We want one plain bearing for two places on a floor grinder, eight per machine and 1,600 a year.

Place one is the hub of each drive wheel, with a bearing in either end. The hub is 42 mm long with a 32 mm bore, on a 24.88 mm axle. It turns on the axle only when the machine is pushed by hand, and gets some grease. The steel shoulders beside it leave 1.65 mm at each end, and side forces must be taken there. With the machine tipped back, the outer bearing carries 3.2 kN.

Place two is the eye of each swinging weight: 32 mm bore, 66 mm long, 24.88 mm pin, light radial load, dry. A 44 mm friction lining presses on the bearing's end face with 4.2 kN.

Both places see dust and water.

Slow turning, little grease and grit point to bronze on steel. Phosphor bronze also runs dry in the lightly loaded weights. The bush is turned from cored bar, which saves drilling out a solid core. The 44 mm rim sets the bar's size, though, and turning the sleeve down to 32.06 mm still sends over 60% of the metal into chips: a ring of 44 × 25 mm, 16 mm long, holds about 16,500 mm³, and the bush about 6,100 mm³.

The bore is 25 mm on a 24.88 mm pin. The outside is 32.06 mm, a press of 0.06 mm that closes the bore slightly, and the play allows for that. The sleeve goes 14.5 mm into its seat, so two fit a 42 mm hub with 13 mm between them. At 3.2 kN the pressure is 3,200 / (25 × 14.5) = 8.8 MPa, moderate for bronze at walking pace.

A rim 1.5 mm thick takes the side forces. With one at each end of the hub, 0.3 mm of end play remains. The rim is 44 mm across, the same as the friction lining, which therefore bears on bronze over nearly its whole face. A chamfer leads the bush into its seat.

CAD program (CadQuery, mm):

```python
"""Bush."""

import cadquery as cq

LUG_T = 15
BUSH_D = 32
BUSH_PRESS = 0.06
BUSH_BORE = 25
BUSH_RIM = 1.5

outside, end = (BUSH_D + BUSH_PRESS) / 2, LUG_T - 0.5

result = (
    cq.Workplane("XY", origin=(0, 0, -BUSH_RIM))
    .circle(BUSH_D / 2 + 6)
    .extrude(BUSH_RIM)
    .faces(">Z")
    .workplane()
    .circle(outside)
    .extrude(end)
    .faces(">Z")
    .edges()
    .chamfer(0.8)
    .faces(">Z")
    .workplane()
    .hole(BUSH_BORE)
    .faces("<Z or >Z")
    .edges(cq.selectors.RadiusNthSelector(0))
    .chamfer(0.5)
)
```
